- Lets a soldering iron be tilted by hand about its own point, and joins it to the turning shaft above.
- Datum: the iron's point; x right, y to the rear, z up. Angles are from the upright, toward +x.
- Shaft clamp: flat rear face at y 40, from z 154 to 172, with M4 threads at x -2, z 158.5 and 167.5.
- Iron's slide base: 28 mm wide, lies against the same plane. Two M4 screws from behind, 18 mm apart, on a 114 mm radius about the datum.
- Tilt: from 0 to at least 30 degrees, readable without a gauge.
- Load: up to 7 N in any direction at the point.
- 300 a year.

If both screws of the slide base run in one slot curved about the iron's point, tilting turns the iron about that point, but for the slot's play. The slot lies on the 114 mm radius, 4.1 mm wide for M4. Its end centres stand at -5 and 40 degrees. The two screws are 9 degrees apart, which leaves a tilt of -0.5 to 35.5 degrees. With 0.1 mm of play at screws 18 mm apart, the point can swing aside by 0.1 / 18 x 114 = 0.6 mm or more. So push the slide base outward, away from the point, while its screws are tightened: both then lie against the slot's outer edge, and the point stays within about 0.1 mm.

Around the slot the plate is a band from 89 to 133 mm radius. A lug 24 mm wide rises from it to the shaft clamp and is screwed on from behind. The lug is the weak place: 7 N across the plate at the point, 158 mm below the screw, gives about 5 N/mm² in 8 mm of 6061.

The plate is milled from block in two set-ups. The first also cuts the slot and a scale on the front, with a mark for every 5 degrees of tilt from 0 to 35, so slot and scale share one centre. The slide base hides the plate at its own angle, so its right edge is the pointer. At the marks' middle radius of 129 mm that edge stands asin(14 / 129) = 6.2 degrees further on, so the marks stand at 6.2, 11.2 and so on to 41.2 degrees. Marks at 10, 15 and so on to 40 degrees would meet the edge at tilts of 3.8, 8.8 and so on to 33.8. The iron's holder, 34 mm wide and 19 mm ahead of the plate, hides the edge from straight ahead: read it from a little to the right. Four M3 threads sit near the band's far end.

The model, in CadQuery:

```python
"""Arc plate."""

import math
import cadquery as cq

CLEARANCE = {3: 3.4, 4: 4.5, 5: 5.5, 6: 6.6, 8: 9}
X_POSE = -200
R_AT = (X_POSE, 66, 402)
COLLAR = ((-18, 19), (-10, 12), (-48, -30))
COLLAR_SCREWS = [(-12, -43.5), (-12, -34.5)]
TIP_AT = (-210, 38, 200)
ARC_T, ARC_R, ARC_SPAN = 8, (89, 133), (-10, 45)
ARC_FACE = R_AT[1] + COLLAR[1][1] - TIP_AT[1]
ARC_LUG = (12, R_AT[2] + COLLAR[2][1] - TIP_AT[2])
ARC_SLOT_R, ARC_SLOT_W, ARC_SLOT_SPAN = 114, 4.1, (-5, 40)
FLOAT_HALF = 14  # half the slide base's width; its right edge points to the scale
TICK_R, TICK_W, TICK_DEPTH = (127, 131), 1, 0.3
TICK_LEAD = math.degrees(math.asin(FLOAT_HALF / (sum(TICK_R) / 2)))  # that edge stands so far on from the tilt
TICK_ANGLES = [tilt + TICK_LEAD for tilt in range(0, 40, 5)]
ARC_HOLES = [(122, 32.5), (122, 41.5), (100, 32.5), (100, 41.5)]  # radius, angle


def polar(radius, angle):
    """A point of the arc plate, at an angle from the upright."""
    return (radius * math.sin(math.radians(angle)), radius * math.cos(math.radians(angle)))


LUG_SCREWS = [(R_AT[0] - TIP_AT[0] + x, R_AT[2] - TIP_AT[2] + z) for x, z in COLLAR_SCREWS]

inner, outer = ARC_R
front = cq.Workplane("XZ", origin=(0, ARC_FACE, 0))

start, end = ARC_SPAN
middle = (start + end) / 2
sector = (
    front.moveTo(*polar(inner, start))
    .lineTo(*polar(outer, start))
    .threePointArc(polar(outer, middle), polar(outer, end))
    .lineTo(*polar(inner, end))
    .threePointArc(polar(inner, middle), polar(inner, start))
    .close()
    .extrude(-ARC_T)
    .edges("|Y")
    .fillet(2)
)
lug = (
    front.moveTo(0, (ARC_LUG[1] + ARC_SLOT_R) / 2)
    .rect(2 * ARC_LUG[0], ARC_LUG[1] - ARC_SLOT_R)
    .extrude(-ARC_T)
    .edges("|Y and >Z")
    .fillet(2)
)
# the roots of the lug
plate = (
    sector.union(lug)
    .edges("|Y")
    .filter(lambda e: abs(abs(e.Center().x) - ARC_LUG[0]) < 0.01 and e.Center().z < outer)
    .fillet(5)
)

start, end = ARC_SLOT_SPAN
middle = (start + end) / 2
slot_inner, slot_outer = ARC_SLOT_R - ARC_SLOT_W / 2, ARC_SLOT_R + ARC_SLOT_W / 2
slot = (
    front.moveTo(*polar(slot_outer, start))
    .threePointArc(polar(slot_outer, middle), polar(slot_outer, end))
    .tangentArcPoint(polar(slot_inner, end), relative=False)
    .threePointArc(polar(slot_inner, middle), polar(slot_inner, start))
    .tangentArcPoint(polar(slot_outer, start), relative=False)
    .close()
    .extrude(-ARC_T)
)
plate = plate.cut(slot)

for angle in TICK_ANGLES:  # the scale of the iron's tilt
    tick = (
        front.moveTo(*polar(sum(TICK_R) / 2, angle))
        .slot2D(TICK_R[1] - TICK_R[0] + TICK_W, TICK_W, 90 - angle)
        .extrude(-TICK_DEPTH)
    )
    plate = plate.cut(tick)

plate = plate.cut(front.pushPoints(LUG_SCREWS).circle(CLEARANCE[4] / 2).extrude(-ARC_T))
plate = plate.cut(front.pushPoints([polar(*hole) for hole in ARC_HOLES]).circle(3 / 2).extrude(-ARC_T))

result = plate
```
